Design the shaft that ties a drone motor's spinning bell to its two bearings and centres the propeller hub on top. From the lower face of the lower bearing (z = 0), the bearings have 10 mm bores and lie at z = 0 to 6 and 15 to 21 with a spacer between their inner rings, the bell's 10 mm bore runs from z = 21 to 30, and the hub above it has a 14 mm bore 5 mm deep; from below, an M6 screw with a 12 mm washer must clamp the inner rings and the bell together. Propeller thrust is 60 N upward at up to 4,500 rpm, drive torque passes from bell to hub by their own screws, and the motor works outdoors; yearly need, 1,200.

Only thrust and alignment go through this shaft, so its strength is no issue and accuracy is. I turn it from 303 stainless, which machines freely and resists rain. Journals, head and thread come from one chucking, which keeps them in line.

Through the bearings it is 10 mm in diameter. Where it enters the bell it grows to 10.03 mm for a press fit. A 13.94 mm head, 2 mm high, sits on top of the bell: it stops the bell from lifting off under thrust, whatever the press fit does, and its rim centres the propeller hub.

The lower end stops at z = 0.5, inside the bearing. The washer therefore bears on the inner ring and not on the shaft, and the M6 screw clamps rings, spacer and bell into one stack. The thread is 12 mm deep, with the tap drill running on beyond it.

The part in FreeCAD (millimetres):

```python
"""Motor shaft. The lower face of the lower bearing, z = 0 in the brief, lies at z = 11 here."""

import FreeCAD as App
import Part
from FreeCAD import Vector

TAP_DRILL = {3: 2.5, 4: 3.3, 6: 5}
STATOR_Z = 17
STATOR_H = 15
SHAFT_D = 10
RACE_W = 6
BASE_TOP = STATOR_Z + STATOR_H
RACE_Z = (11, BASE_TOP - RACE_W)
SHAFT_HEAD_D = 14
SHAFT_HEAD_H = 2
SHAFT_TAP = 12
BELL_TOP = 41


def turned(profile):
    """A solid of revolution from (radius, height) corners."""
    points = [Vector(r, 0, h) for r, h in profile]
    face = Part.Face(Part.makePolygon(points + points[:1]))
    return face.revolve(Vector(0, 0, 0), Vector(0, 0, 1), 360)


def drilled(at, along, d, depth, core=None):
    """A blind hole with its drill point; with core, a thread of diameter d over depth and the tap drill beyond it."""
    r, deep = (core / 2, depth + 2) if core else (d / 2, depth)
    steps = [(d / 2, depth), (r, depth)] if core else []
    hole = turned([(0, 0), (d / 2, 0), *steps, (r, deep), (0, deep + 0.6 * r)])
    hole.Placement = App.Placement(at, App.Rotation(Vector(0, 0, 1), along))
    return hole


SHAFT_Z = RACE_Z[0] + 0.5
SHAFT_SKIN = [(SHAFT_D / 2 - 0.5, SHAFT_Z), (SHAFT_D / 2, SHAFT_Z + 0.5), (SHAFT_D / 2, BASE_TOP - 0.2), (SHAFT_D / 2 + 0.015, BASE_TOP), (SHAFT_D / 2 + 0.015, BELL_TOP),  # 0.03 tight in the bell
              (SHAFT_HEAD_D / 2 - 0.03, BELL_TOP), (SHAFT_HEAD_D / 2 - 0.03, BELL_TOP + SHAFT_HEAD_H - 0.5), (SHAFT_HEAD_D / 2 - 0.53, BELL_TOP + SHAFT_HEAD_H)]

blank = turned([(0, SHAFT_Z), *SHAFT_SKIN, (0, BELL_TOP + SHAFT_HEAD_H)])
tap = drilled(Vector(0, 0, SHAFT_Z), Vector(0, 0, 1), 6, SHAFT_TAP, TAP_DRILL[6])

result = blank.cut(tap)
Part.show(result)
```
